A service hatch closes the side of a battery cart that crosses a yard in rain. It folds down by 90°. Datum: middle of the lower edge, on the outer face.

- Opening in the wall: 638 × 209, with about 2 mm of gap all round.
- Hinges: a 10 mm barrel at each end, axis 12 up and 8 behind the outer face.
- Quarter-turn lock: 19 mm barrel with flats 16 apart, 156 up on the centre line. It is the only fastening point.
- A foam frame, 625 × 169 outside, sits on the back, centred 105 up. The lock squeezes it from 6 to 4 mm against a lip, so the hatch must stay flat.
- Two stays join the back at x = ±291.
- A gutter behind leaves 27 mm of depth from the outer face.
- 50 a year.

Flatness is the problem: one lock in the middle must press a seal 625 mm long. A flat 3 mm sheet 205 high has a second moment of only 205 × 3³ / 12 = 460 mm⁴. Folding the top and bottom edges back to a depth of 18 mm adds two flanges, each worth 3 × 18³ / 12 = 1,460 mm⁴ on its own. The folds stay clear of the gutter, and the foam frame fits between them.

The hatch is 634 × 205 mm in 3 mm S235, laser cut and folded. The ends stay unfolded, which leaves the hinge barrels free. The steel welds to hinges and stays.

The lock hole is 19.2 mm across with flats at 16.2, so the barrel cannot turn in the sheet.

CAD program (build123d, mm):

```python
"""Hatch, closed. z = 0 is the floor, so the brief's datum lies at (0, 0, 154); +y points into the cart."""

import math
from build123d import *

SKIN = 3  # sheet thickness; also the inner bend radius
HATCH_W = 634
HATCH_H = 205
HATCH_Z = 154
HATCH_LIP = 18  # folded top and bottom edges
LOCK_Z = 310
LOCK_D = 19
LOCK_FLAT = 16


def outline(points, plane=Plane.XY):
    """A closed face through (x, y) corners; a third number rounds that corner."""
    flat, ends = [Vector(*p[:2]) for p in points], []
    for k, here in enumerate(flat):
        radius = points[k][2] if len(points[k]) > 2 else 0
        back, on = (flat[k - 1] - here).normalized(), (flat[(k + 1) % len(flat)] - here).normalized()
        half = math.acos(max(-1, min(1, back.dot(on)))) / 2
        run = radius / math.tan(half)
        ends.append((here + back * run, here + (back + on).normalized() * (radius / math.sin(half) - radius) if radius else None, here + on * run))
    edges = []
    for (start, middle, end), following in zip(ends, ends[1:] + ends[:1]):
        if middle is not None:
            edges.append(Edge.make_three_point_arc(start, middle, end))
        if (following[0] - end).length > 1e-6:
            edges.append(Edge.make_line(end, following[0]))
    face = Face(Wire(edges))
    return plane * (face if face.normal_at().Z > 0 else -face)


def folded(points, thickness, plane):
    """Section of a folded sheet. The corners follow one face and the metal lies to its left; a third number is an inner radius other than one thickness."""
    flat = [Vector(*p[:2]) for p in points]
    lefts = [Vector(0, 0, 1).cross(b - a).normalized() for a, b in zip(flat, flat[1:])]
    face, back = [], []
    for k, here in enumerate(flat):
        a, b = lefts[max(k - 1, 0)], lefts[min(k, len(lefts) - 1)]
        inner = points[k][2] if len(points[k]) > 2 else thickness
        radii = (0, 0) if k in (0, len(flat) - 1) else (inner + thickness, inner) if a.cross(b).Z > 0 else (inner, inner + thickness)
        there = here + (a + b) * (thickness / (1 + a.dot(b)))
        face.append((here.X, here.Y, radii[0]))
        back.append((there.X, there.Y, radii[1]))
    return outline(face + back[::-1], plane)


top = HATCH_Z + HATCH_H
with BuildPart() as hatch:
    extrude(folded([(HATCH_LIP, top), (0, top), (0, HATCH_Z), (HATCH_LIP, HATCH_Z)], SKIN, Plane.YZ), amount=HATCH_W / 2, both=True)
    with BuildSketch(Plane.XZ):
        with Locations((0, LOCK_Z)):
            Circle(LOCK_D / 2 + 0.1)
            Rectangle(LOCK_FLAT + 0.2, 2 * LOCK_D, mode=Mode.INTERSECT)
    extrude(amount=2 * SKIN, both=True, mode=Mode.SUBTRACT)

result = hatch.part
```
